The right front link of a rover's leg has two side plates, and this is the outer one. Datum is the middle wheel's axle, with x ahead and z up. The inner plate carries that axle; the outer one stands 25 mm outboard of it, face to face. Between them are a pivot pin (M4 thread) at x 63, z 47, and a 25 mm wide steering block with M3 threads at (85, 67), (98, 56.5) and (111, 67). The middle wheel, 60 mm in diameter and 43 mm wide, starts 2.5 mm outboard of the inner plate, which needs bracing just above it; M2 holes are ready there, 27.5 mm from the axle along a line 60 degrees above level, 5 mm either side of it. The wheel's rollers are rounded, and beyond 25 mm from the axle they keep 4 mm off that plate. A steered tyre turns below the block: 36 mm radius about x 125, top at z 38. A shove pulls the block's screws with 140 N, up or down. Twenty a year.

The middle wheel is wider than the gap between the plates, so the outer plate cannot run down to the axle. It has to stop above the tread and reach across to the inner plate.

I fold that bridge from the cheek itself, in 1.5 mm 5052 sheet, which takes a 1.5 mm inside radius. The leg is 19 mm wide. It turns inboard with the bridge's face 33 mm from the axle, 3 mm over the wheel, then turns down again into a tab that lies flat on the inner plate. Two M2 screws there, with nuts on the tab, close the link into a box, which stiffens the plate that carries the overhung wheel. The screws are 5 mm long and go in from inboard: through the 1.5 mm inner plate they end 3.5 mm outboard of it, just past their nuts, where the rounded rollers keep 4 mm off.

Towards the front the lower edge rises at about 31 degrees, and passes some 8 mm above the steered tyre. The 140 N acts in the plane of the sheet, where three screws share it. The blank is laser-cut, and the M2 holes are drilled after folding, so that bend scatter does not shift them.

The part in build123d (millimetres):

```python
"""Bogie cheek right. The right bogie's outer cheek, folded across the omni wheel to a tab on the inner cheek.
x is ahead, y up and z outboard. The origin lies 30 mm below the omni (middle) wheel's axle, in the plane of this cheek's inboard face."""

import math
from build123d import *

WHEELBASE = 250
OMNI_D = 60
ROCKER_Z = 120
BOGIE_Z = 77
SHEET, BEND_R = 1.5, 1.5
FOLD = SHEET + BEND_R  # what a square bend takes off an outside size
CLEAR = {2: 2.4, 3: 3.4, 4: 4.5, 5: 5.5, 6: 6.6}
FRONT_KNEE, FRONT_SLOPE = 27, 50
FRONT_ARM = (ROCKER_Z - BOGIE_Z) / math.sin(math.radians(FRONT_SLOPE))
BOGIE_X = FRONT_KNEE + FRONT_ARM * math.cos(math.radians(FRONT_SLOPE))
BOGIE_LEG_ANGLE, BOGIE_LEG_W, BRIDGE_R, BRIDGE_TAB, BRIDGE_SCREW_R = 60, 19, 33, 8.5, 27.5
BOGIE_TIP_R, BOGIE_BELLY, BOGIE_CREST, BOGIE_RISE = 6.5, (67, 62.5), 98, 31
BLOCK_W = 25
BLOCK_SCREWS = [(-40, 97), (-27, 86.5), (-14, 97)]
HANGING = (Align.CENTER, Align.CENTER, Align.MAX)


def sin(angle):
    return math.sin(math.radians(angle))


def cos(angle):
    return math.cos(math.radians(angle))


def tan(angle):
    return math.tan(math.radians(angle))


def polar(r, angle, about=(0, 0), across=0):
    """The point r along a direction and `across` to its left."""
    return about[0] + r * cos(angle) - across * sin(angle), about[1] + r * sin(angle) + across * cos(angle)


def outline(*corners):
    """A face through corners (x, y), or (x, y, radius) where they are rounded."""
    with BuildSketch() as face:
        Polygon(*[c[:2] for c in corners], align=None)
        for x, y, r in (c for c in corners if len(c) == 3):
            fillet(face.vertices().sort_by_distance((x, y, 0))[0], r)
    return face.sketch


def span(x0, x1, y0, y1, r=0):
    """A rectangle between four edges."""
    return outline(*[(x, y, r) if r else (x, y) for x, y in ((x0, y0), (x1, y0), (x1, y1), (x0, y1))])


def fold(plane, start, end, angle, radius=BEND_R, thickness=SHEET):
    """Bends the sheet that lies on `plane` at its edge from start to end, upward if the angle is positive.
    Gives the plane of the next flange: origin at start, x along the edge, y onward (to the edge's left)."""
    a, b = plane.from_local_coords(start), plane.from_local_coords(end)
    edge = Plane(a, (b - a).normalized(), plane.z_dir)
    axis = Axis(a + edge.z_dir * (radius + thickness if angle > 0 else -radius), edge.x_dir if angle > 0 else -edge.x_dir)
    cut = Face(Wire.make_polygon([a, b, b + edge.z_dir * thickness, a + edge.z_dir * thickness]))
    revolve(cut, axis, abs(angle))
    return Plane(Vector(Vertex(a).rotate(axis, abs(angle))), edge.x_dir, edge.z_dir.rotate(axis, abs(angle)))


def flange(plane, face, thickness=SHEET):
    """Adds flat sheet on a plane."""
    extrude(plane * face, thickness, dir=plane.z_dir)


def drill(d, depth, *places):
    """Holes that go down the z axis of each place."""
    with Locations(*places):
        Cylinder(d / 2, depth, align=HANGING, mode=Mode.SUBTRACT)


def holes(d, points):
    """Round holes in the sketch that is being drawn."""
    with Locations(*[p[:2] for p in points]):
        Circle(d / 2, mode=Mode.SUBTRACT)


def bogie_leg(r, across=0):
    return polar(r, BOGIE_LEG_ANGLE, (0, OMNI_D / 2), across)


BOGIE_SCREWS = [(WHEELBASE / 2 + x, z) for x, z in BLOCK_SCREWS]
BRIDGE_SCREWS = [bogie_leg(BRIDGE_SCREW_R, a) for a in (-5, 5)]


def bogie_cheek(foot):
    """A cheek's outline, with its leg cut off `foot` from the omni wheel's axle."""
    (tip_x, tip_z), (belly_x, belly_z), half = BOGIE_SCREWS[-1], BOGIE_BELLY, BOGIE_LEG_W / 2
    crest = tip_z + BOGIE_TIP_R
    instep = (belly_z - OMNI_D / 2 + half * cos(BOGIE_LEG_ANGLE)) / sin(BOGIE_LEG_ANGLE)
    with BuildSketch() as cheek:
        add(outline(bogie_leg(foot, half), bogie_leg(foot, -half), (*bogie_leg(instep, -half), 5), (belly_x, belly_z, 15),
                    (tip_x + BOGIE_TIP_R / tan(BOGIE_RISE / 2), crest, BOGIE_TIP_R), (BOGIE_CREST, crest, 25), (*bogie_leg(54, half), 25)))
        holes(CLEAR[3], BOGIE_SCREWS)
        holes(CLEAR[4], [(BOGIE_X, BOGIE_Z)])
    return cheek.sketch


foot, half, bridge = BRIDGE_R + FOLD, BOGIE_LEG_W / 2, BLOCK_W - BEND_R - FOLD
with BuildPart() as cheek:
    flange(Plane.XY, bogie_cheek(foot))
    across = fold(Plane.XY, bogie_leg(foot, -half), bogie_leg(foot, half), -90)
    flange(across, span(0, BOGIE_LEG_W, 0, bridge))
    tab = fold(across, (0, bridge), (BOGIE_LEG_W, bridge), 90)
    flange(tab, outline((0, 0), (BOGIE_LEG_W, 0), (BOGIE_LEG_W, BRIDGE_TAB, 2), (0, BRIDGE_TAB, 2)))
    drill(CLEAR[2], SHEET, *[(x, z, SHEET - BLOCK_W) for x, z in BRIDGE_SCREWS])

result = cheek.part
```
